Background: the shoulder of a medical robot arm turns on a fixed drum and is closed by two cover halves that meet in its middle plane. This is the right half. Coordinates are x forward from the vertical axis and z from the floor.

- The drum is 500 mm across; its trim ends at z 247.
- The upper arm turns about (140, 480), with its nearest face 96 mm right of the middle plane. Its round hub is 166 mm across. An M5 button head stands 2.75 mm out of that face, 193 mm from the arm's axis.
- Three casting bosses with M5 threads end 88.5 mm from the middle plane, at (86, 596), (13, 496) and (204, 369).
- Three M5 posts of the other half end in the same plane, at (14, 580), (−66, 526) and (−108, 448).
- An 8 mm setting pin passes at (89.5, 567.5).
- A separate hatch and vent need an opening from x 115 to 183, up to z 326.
- White, wipeable, flame class V-0. 120 a year.

Only 7.5 mm lies between the bosses and the sweeping arm. A 3 mm wall on the bosses leaves 4.5 mm of running gap, and 1.75 mm over the M5 button heads, so the upper side is a flat face that the arm can pass. The arm's own screw head also passes the wall with 1.75 mm. Two heads could not pass each other in 4.5 mm, but the nearest one on the cover lies 211 mm from the arm's axis, which leaves 9 mm between them sideways. Below the arm the cover swells out again to meet the round drum, with a scooped ledge between.

At this volume I vacuum form it from ABS V0 over one plug, then rout, drill and paint it. The shape draws sideways, and its rim flares slightly for release. It starts at z 250, 3 mm above the trim, and stops 0.5 mm short of the middle plane.

A 178 mm hole gives the hub 6 mm all round. Six 5.5 mm holes serve bosses and posts alike, since both end in one plane. A 10 mm hole admits the setting pin. The hatch opening runs out at the lower rim.

CAD program (CadQuery, mm):

```python
"""Dome right."""

import math
import cadquery as cq

SHOULDER_X, SHOULDER_Z = 140, 480  # axis 2 from axis 1 and from the floor
WALL = 3  # covers
SEAM = 0.5  # each half stops this far from the parting
X = (1, 0, 0)
Z = (0, 0, 1)
RIGHT = (0, -1, 0)


class Skin:
    def __init__(self, rows, start, end, axes, origin, carve, net):
        self.rows, self.start, self.end = rows, start, end
        self.axes, self.origin, self.carve, self.net = axes, origin, carve, net


def smooth(rows):
    """A function of the first column that runs through the rows and never overshoots them."""
    xs = [r[0] for r in rows]
    rates = [[(v - u) / (b[0] - a[0]) for u, v in zip(a[1:], b[1:])] for a, b in zip(rows, rows[1:])]
    slopes = [rates[0], *([2 * p * q / (p + q) if p * q > 0 else 0 for p, q in zip(a, b)] for a, b in zip(rates, rates[1:])), rates[-1]]

    def at(x):
        k = min(max(sum(v <= x for v in xs) - 1, 0), len(xs) - 2)
        h = xs[k + 1] - xs[k]
        t = min(max((x - xs[k]) / h, 0), 1)
        return [(1 + 2 * t) * (1 - t) ** 2 * a + t * (1 - t) ** 2 * h * p + t * t * (3 - 2 * t) * b + t * t * (t - 1) * h * q
                for a, b, p, q in zip(rows[k][1:], rows[k + 1][1:], slopes[k], slopes[k + 1])]
    return at


def lesser(a, b, blend):
    """The lesser of two sizes, with the corner between them rounded."""
    return min(a, b) - max(blend - abs(a - b), 0) ** 3 / (6 * blend ** 2)


def spaced(line, count):
    """So many points at even steps along a line of points."""
    run = [0]
    for a, b in zip(line, line[1:]):
        run.append(run[-1] + math.dist(a, b))
    points, i = [], 1
    for k in range(count):
        s = run[-1] * k / (count - 1)
        while i < len(run) - 1 and run[i] <= s:
            i += 1
        t = (s - run[i - 1]) / (run[i] - run[i - 1])
        points.append(tuple(u + (v - u) * t for u, v in zip(line[i - 1], line[i])))
    return points


def faired(line):
    """The line with its tight turns eased; its ends stay."""
    return [line[0], *(tuple((a + 4 * b + c) / 6 for a, b, c in zip(*line[k - 1:k + 2])) for k in range(1, len(line) - 1)), line[-1]]


def section(skin, along):
    """The outline of a skin at one place, from rim to rim, as (along, across, depth)."""
    sizes, reach = smooth(skin.rows), min(20, (along - skin.rows[0][0]) / 2, (skin.rows[-1][0] - along) / 2)
    low, high, depth, n = (sum(v) / 7 for v in zip(*(sizes(along + reach * k / 2) for k in range(-3, 4))))
    into, m, line = 0, 2, []
    for end, way, tip in ((skin.start, 1, skin.rows[0][0]), (skin.end, -1, skin.rows[-1][0])):
        if end and way * (along - tip) < end[0]:
            into, m = 1 - way * (along - tip) / end[0], end[1]
    for k in range(241):
        turn = math.pi * k / 240
        rise = (1 - into ** n) * math.sin(turn) ** 2 if 0 < k < 240 else 0
        wide = math.copysign(max((1 - rise) ** (m / n) - into ** m, 0) ** (1 / m), math.cos(turn))
        line.append((along, (low + high - wide * (high - low)) / 2, depth * rise ** (1 / n)))
    line = spaced(line, 4 * skin.net[1])
    return [(a, b, skin.carve(a, b, d) if d > 0.01 else 0) for a, b, d in line] if skin.carve else line


def skin_net(skin, inset=0):
    """Points on the skin, or on the face that lies inset under it. The rims flare a little, for draft."""
    first, last = skin.rows[0][0], skin.rows[-1][0]
    a, b = first + (skin.start[0] if skin.start else 0), last - (skin.end[0] if skin.end else 0)
    tip = lambda end: [end[0] * math.cos(math.radians(t)) ** (2 / end[1]) for t in range(4, 89, 2)] if end else []
    places = [*(a - s for s in tip(skin.start)), *(a + (b - a) * k / 200 for k in range(201)), *(b + s for s in tip(skin.end)[::-1])]
    fine = [spaced(section(skin, x), skin.net[1]) for x in places]
    net = [faired(spaced(row, skin.net[1])) for row in zip(*(faired(spaced(column, skin.net[0])) for column in zip(*fine)))]
    out = []
    for i, row in enumerate(net):
        out.append([])
        for j, point in enumerate(row):
            u = cq.Vector(net[min(i + 1, len(net) - 1)][j]) - cq.Vector(net[max(i - 1, 0)][j])
            v = cq.Vector(row[min(j + 1, len(row) - 1)]) - cq.Vector(row[max(j - 1, 0)])
            moved = cq.Vector(point) + u.cross(v).normalized() * (1.2 * max(1 - point[2] / 40, 0) ** 2 - inset)
            out[i].append((moved.x, moved.y, moved.z if 0 < j < len(row) - 1 else -0.3 * bool(inset)))
    for k, end, place in ((0, skin.start, first - 0.3 * bool(inset)), (-1, skin.end, last + 0.3 * bool(inset))):
        place = sum(p[0] for p in out[k]) / len(out[k]) if end else place
        out[k] = [(place, *p[1:]) for p in out[k]]
    if not skin.end:  # one more section close to the blunt start keeps it fair
        near = [tuple(0.9 * u + 0.1 * v for u, v in zip(a, b)) for a, b in zip(*out[:2])]
        out = [out[0], near, *out[1:]]
    return out


def lofted(skin, net):
    """The solid between a net of points and the planes of its rim and its ends."""
    along, across, deep = (cq.Vector(v) for v in skin.axes)
    rows = [[cq.Vector(skin.origin) + along * a + across * b + deep * d for a, b, d in row] for row in net]
    curves = [cq.Edge.makeSpline(row, parameters=list(range(len(row)))) for row in rows]
    body = cq.Solid.makeLoft([cq.Wire.assembleEdges([curve, cq.Edge.makeLine(row[-1], row[0])]) for curve, row in zip(curves, rows)])
    rim, skin_face = sorted((f for f in body.Faces() if f.geomType() == "BSPLINE"), key=lambda f: f.Center().dot(deep))
    ends = [f for f in body.Faces() if f.geomType() == "PLANE"]
    return cq.Solid.makeSolid(cq.Shell.makeShell([skin_face, cq.Face.makeFromWires(rim.outerWire()), *ends]))


def skin_body(skin, inset=0):
    return lofted(skin, skin_net(skin, inset))


def skin_shell(skin):
    """Half a cover, of even thickness."""
    return skin_body(skin).cut(skin_body(skin, WALL))


SWEPT_FLAT = 91  # depth of the flat sides of dome and elbow cover, which the upper arm sweeps past
FLAT_OUTSIDE = SEAM + SWEPT_FLAT
DOME_LEDGE = ((-250, 402), (-170, 388), (-20, 362), (120, 338), (280, 334))  # height of the scoop's floor along x


def dome_scoop(z, x, depth):
    return lesser(depth, SWEPT_FLAT - lesser(0, 4 * (z - smooth(DOME_LEDGE)(x)[0]), 110), 40)


DOME_FOOT, DOME_TOP = 250, 642
DOME_ROWS = (  # z, back, front, left depth and fullness, right depth and fullness
    (DOME_FOOT, -243, 243, 244, 2, 244, 2), (360, -226, 256, 238, 2, 234, 2.3), (475, -192, 266, 226, 2, 221, 2.8), (DOME_TOP, -152, 244, 208, 2.3, 205, 2.8))
DOME_RIGHT = Skin(tuple((*r[:3], *r[5:]) for r in DOME_ROWS), None, (170, 2.4), (Z, X, RIGHT), (0, -SEAM, 0), dome_scoop, (72, 72))
CLEAR = {3: 3.4, 4: 4.5, 5: 5.5, 6: 6.6, 8: 9, 10: 11, 12: 13.5, 16: 17.5}  # ISO 273 clearance holes


def from_right(y):
    """The workplane at y that looks to the right; its own x and y are the link's x and z."""
    return cq.Workplane("XZ", origin=(0, y, 0))


def polar(centre, radius, angle):
    return centre[0] + radius * math.cos(math.radians(angle)), centre[1] + radius * math.sin(math.radians(angle))


def holes(spots, d, depth, above):
    """Plain holes in the flat side, from above it to a depth under it."""
    return from_right(-FLAT_OUTSIDE + depth).pushPoints(spots).circle(d / 2).extrude(depth + above)


LARGE_PCD = 202  # flange screws of the shoulder's reducer
MOTOR_2_ANGLE = 210
DOME_BOSSES = [polar((SHOULDER_X, SHOULDER_Z), 128, angle) for angle in (115, 173, 300)]
GAUGE_2 = polar((SHOULDER_X, SHOULDER_Z), LARGE_PCD / 2, MOTOR_2_ANGLE - 90)
DOME_POSTS = {"top": (14, 580), "back": (-66, 526), "low": (-108, 448)}
DOME_HUB_HOLE = 178
GAUGE_WAY = 10
HATCH, HATCH_SLOT = (115, 183, 318), 8  # the hatch under the shoulder: from x, to x, up to z; and the vent over it

hatch_low, hatch_high = DOME_FOOT - 30, HATCH[2] + HATCH_SLOT
hatch = (
    from_right(-120)
    .center((HATCH[0] + HATCH[1]) / 2, (hatch_low + hatch_high) / 2)
    .rect(HATCH[1] - HATCH[0], hatch_high - hatch_low)
    .extrude(140)
    .edges("|Y")
    .fillet(11)
)

result = (
    cq.Workplane(obj=skin_shell(DOME_RIGHT))
    .cut(holes([(SHOULDER_X, SHOULDER_Z)], DOME_HUB_HOLE, 15, 5))
    .cut(holes([*DOME_BOSSES, *DOME_POSTS.values()], CLEAR[5], 5, 2))
    .cut(holes([GAUGE_2], GAUGE_WAY, 5, 2))
    .cut(hatch)
)
```
